A finned 50 W air heater sits over a fan hole in an aluminium deck. Put something between them that keeps the heat out of the deck and makes the air go through the fins.

From the hole's centre:
- Deck: 56 mm hole, M3 threads at y ±37. Reckon with 20 °C for it.
- Heater: body 56 x 60 mm and 13 mm high, weight 60 g. Its fins pass air over 50 x 52 mm. Two fixing tabs, 10 mm wide and 2 mm thick, reach y ±41, with holes at y ±37. Its surface can reach 80 °C.
- Cover over both: inside 102 x 88 mm, with its roof 19 mm above the deck. The air needs about 4 mm between fins and roof.

There is no load beyond the heater's own weight and its two screws. A spilled sample may wet the part. Annual quantity 1,000.

The heater would lose much of its warmth if it stood directly on the aluminium, so the pad is a frame of phenolic laminate. It stays stiff at 80 °C under the screws and conducts poorly. A flat sheet part with one opening is quickly laser cut.

Height is short: 19 mm less the 13 mm heater and 4 mm for the air leaves 2 mm, which is the thickness I use. The heater touches the frame over about 980 mm². With 0.25 W/mK that passes at most 0.25 x 0.00098 / 0.002 = 0.12 W/K, or 7 W between 80 and 20 °C, not counting the screws.

The opening is 50 x 52 mm, the same as the fins' air field. It leaves the fins open but for its 3 mm corners, and the rim under the heater's edge closes the way round them.

Outside, the frame is 62 x 84 mm, so it also lies under both fixing tabs. Two 3.6 mm holes let the heater's screws pass into the deck and clamp both parts together.

The model, in FreeCAD:

```python
"""Heater pad."""

import FreeCAD as App
import Part
from FreeCAD import Vector

DOWN = Vector(0, 0, -1)
pad_t = 2


def span(middle, size):
    return middle - size / 2, middle + size / 2


def block(x, y, z, r):
    """A rectangle with corners r, extruded from z[0] to z[1]."""
    height = z[1] - z[0]
    box = Part.makeBox(x[1] - x[0], y[1] - y[0], height, Vector(x[0], y[0], z[0]))
    return box.makeFillet(r, [e for e in box.Edges if e.BoundBox.ZLength > height / 2])


def holes(points, way, d, depth):
    return [Part.makeCylinder(d / 2, depth, Vector(*p), way) for p in points]


heater_screws = [(0, -37, 2), (0, 37, 2)]

part = block(span(0, 62), span(0, 84), (0, pad_t), 3)
part = part.cut(block(span(0, 50), span(0, 52), (0, pad_t), 3))
for hole in holes(heater_screws, DOWN, 3.6, pad_t):
    part = part.cut(hole)

result = part.removeSplitter()
Part.show(result)
```
